- One of two uprights that carry a dummy vehicle inlet above a plinth.
- Datum: top of the stand's foot, on the post's centre line.
- The foot lies below, at 0. A plate that carries the inlet box lies above, at 288 mm.
- One M8 screw comes up through the foot on the centre line and reaches 13.5 mm in. Another comes down through the plate and reaches 15 mm in.
- The second post stands 196 mm to the side.
- A robot pushes and pulls at the inlet with 80 N, 358 mm above the foot and square to the line of the posts. Each post takes half.
- Visible, indoors, near visitors.
- 120 a year.

Half of 80 N at 358 mm is 14.3 N m at the post's foot. Slotted 45 x 45 profile in 6063-T6 takes that easily. It also comes straight, with a bore down its centre that suits an M8 thread. A welded post with end plates would need more work for the same job.

I saw it to 288 mm and tap both ends 18 mm deep, past the reach of either screw. The square ends do the steadying: over half the width, 22.5 mm, the moment pulls the lower screw with about 640 N, little for an M8. A narrower post would load the screw more and rock sooner.

The 10 mm slots stay open. Anodising gives a clean surface that doesn't mark hands.

The part in FreeCAD (millimetres):

```python
"""Post."""

import FreeCAD as App
import Part
from FreeCAD import Vector

TAP_DRILL = {2: 1.6, 2.5: 2.05, 3: 2.5, 4: 3.3, 5: 4.2, 6: 5.0, 8: 6.8, 10: 9.2, 12: 11.5, 15: 14.5, 20: 19.25, 32: 30.5}
Z = Vector(0, 0, 1)
POST = 45
POST_SLOT = 10
STAND_FOOT = (92, 260, 20)
INLET_BOX_Z = 308

POST_LENGTH = INLET_BOX_Z - STAND_FOOT[2]


def rounded_bar(size, radius, x=0, y=0):
    """A square bar as long as the post, centred on (x, y), with rounded long edges."""
    bar = Part.makeBox(size, size, POST_LENGTH, Vector(x - size / 2, y - size / 2, 0))
    return bar.makeFillet(radius, [e for e in bar.Edges if e.BoundBox.ZLength > POST_LENGTH / 2])


def post_slot():
    """The slot on the +x side."""
    points = [(1, -POST_SLOT / 2), (1, POST_SLOT / 2), (-5, POST_SLOT / 2), (-5, 10), (-8.5, 10), (-14, 4.5), (-14, -4.5), (-8.5, -10), (-5, -10), (-5, -POST_SLOT / 2)]
    corners = [Vector(POST / 2 + x, y, 0) for x, y in points]
    return Part.Face(Part.makePolygon(corners + corners[:1])).extrude(Z * POST_LENGTH)


def post_holes():
    return [Part.makeCylinder(8 / 2, 18), Part.makeCylinder(8 / 2, 18, Vector(0, 0, POST_LENGTH - 18))]


# 45 x 45 profile, slot 10
part = rounded_bar(POST, 3)
part = part.cut(Part.makeCylinder(TAP_DRILL[8] / 2, POST_LENGTH))
slot = post_slot()
part = part.cut([slot.rotated(Vector(0, 0, 0), Z, angle) for angle in (0, 90, 180, 270)])
offset = (POST - 13) / 2
part = part.cut([rounded_bar(7, 1.5, x, y) for x in (-offset, offset) for y in (-offset, offset)])

part = part.cut(post_holes())

result = part.removeSplitter()
Part.show(result)
```
